At one end of the machine the robot's travel belt runs round an idler. Design the piece that carries the idler and lets a fitter tension the belt. The origin is the idler's nominal axis on the base's top face, with x pointing to the machine's end.

The base has M4 threads, 12 mm deep, at y = ±14. The idler turns on a shoulder screw whose M5 thread is 6.5 mm long; the shoulder must seat at z = 7. The belt leaves toward −x. The motor's 0.7 N·m at 48 mm a turn can put 92 N in each of its two runs. The belt's ends are clamped in whole teeth of 2 mm, so the idler has to take up the rest.

An end post surrounds the place: a channel, 44 mm wide inside, open toward −x, with its web at x = 22. Spills may reach it. We need 100 a year.

The idler needs a seat at the right height that slides along the belt and then clamps. A flat plate with two slots does that: 24 × 40 × 7 mm, milled from 6061-T6 and anodised.

The 7 mm thickness puts the shoulder at its height directly, and takes all 6.5 mm of its M5 thread in a tapped through-hole.

The slots are 12 × 4.5 mm and run along the belt, so the plate moves 4 mm either way on its M4 screws. One tooth of belt is 2 mm, which is 1 mm at the idler, so there is ample range for taking up and tensioning. Fully out, the plate is still 6 mm from the post's web. Its 40 mm width leaves 2 mm on each side in the channel.

Two runs pull 2 × 92 = 184 N. At an assumed friction of 0.15, each screw must clamp with 184 / 0.15 / 2 = 613 N, which is light for an M4.

CAD program (CadQuery, mm):

```python
"""Tensioner."""

import cadquery as cq

CLEAR = {2.5: 2.9, 3: 3.4, 4: 4.5, 5: 5.5}  # clearance holes
TENSIONER_T = 7
TENSIONER_SCREWS = [(0, -14), (0, 14)]

plate = (
    cq.Workplane("XY")
    .rect(24, 40)
    .extrude(TENSIONER_T)
    .edges("|Z")
    .fillet(3)
)
slots = (
    cq.Workplane("XY")
    .pushPoints(TENSIONER_SCREWS)
    .slot2D(12, CLEAR[4])
    .extrude(TENSIONER_T)
)
hole = cq.Workplane("XY").circle(5 / 2).extrude(TENSIONER_T)

result = plate.cut(slots).cut(hole)
```
